Conveyor rails have windows through which a fitter turns the belt-tensioning nuts. Each window needs a cover that snaps on without tools and comes off with a screwdriver, many times over. Three per machine, 1,200 a year.

Datum is the window's centre on the rail's outer face. The window is a pair of openings, each 16 mm long and 32 mm high, with a 14 mm bridge between them; their outer edges are 46 mm apart. The wall is 2.5 mm thick. Two screw heads, 9.5 mm in diameter and 2.75 mm high, stand on the bridge, 9.5 mm above and below the centre.

Behind the wall, a sliding part may pass within 7 mm above and below the centreline. Stay within 6 mm behind the wall's outer face and 10 mm in front of it. A trim strip begins 22 mm above the centre. Indoors, dry.

Repeated snapping asks for a tough, flexible plastic: polypropylene, injection moulded in one piece.

The cap is 50 × 42 mm, which laps the window all round and stays 1 mm below the trim strip. It is 4.5 mm high with a 1.5 mm roof, so the 3 mm inside clears the screw heads.

Four hooks, 5 mm wide and 1 mm thick, grip the window's outer edges. They are centred 10.5 mm above and below the centreline, which leaves the middle 16 mm free for the sliding part. Each barb catches 0.6 mm behind the wall and slopes on both sides, so the cap snaps in and prises out.

The hooks grow from the roof, not the rim, which gives them 6.1 mm to bend: 1.5 × 1 × 0.6 / 6.1² = 2.4% strain. Gaps in the rim beside them admit a screwdriver.

CAD program (CadQuery, mm):

```python
"""Cover cap. Its rim lies on z = 0; the hooks reach through the window to +z. Their barbs slope both ways, so that it prises out."""

import cadquery as cq

WALL = 2.5
WINDOW_W = 46
CAP_W, CAP_H, CAP_T = 50, 42, 4.5
CAP_WALL, HOOK_Y, HOOK_W, HOOK_T, BARB = 1.5, 10.5, 5, 1, 0.7
HOOK_X, HOOK_CATCH = WINDOW_W / 2 - 0.1, WALL + 0.6

roof, arm, catch = CAP_WALL - CAP_T, HOOK_X, HOOK_CATCH
hook_points = [(0, -HOOK_Y), (0, HOOK_Y)]

outline = cq.Sketch().rect(CAP_W, CAP_H).vertices().fillet(2)
cap = cq.Workplane("XY").placeSketch(outline).extrude(-CAP_T, taper=2)

cavity = (
    cq.Workplane("XY")
    .rect(CAP_W - 2 * CAP_WALL, CAP_H - 2 * CAP_WALL)
    .extrude(roof)
    .edges("|Z")
    .fillet(0.5)
)
# gaps in the rim beside the hooks, which also take a blade
gaps = cq.Workplane("XY").pushPoints(hook_points).rect(CAP_W, HOOK_W + 3).extrude(roof)
cap = cap.cut(cavity).cut(gaps)

hook_widths = (
    cq.Workplane("XY", origin=(0, 0, roof))
    .pushPoints(hook_points)
    .rect(CAP_W, HOOK_W)
    .extrude(2 * CAP_T, taper=1)
)
hooks = (
    cq.Workplane("XZ")
    .polyline([
        (arm - HOOK_T, roof),
        (arm, roof),
        (arm, WALL),
        (arm + BARB, catch),
        (arm + BARB, catch + 0.3),
        (arm - 0.1, catch + 2.3),
        (arm - HOOK_T + 0.2, catch + 2.3),
    ])
    .close()
    .extrude(CAP_H / 2, both=True)
    .mirror("YZ", union=True)
    .intersect(hook_widths)
)

result = cap.union(hooks)
```
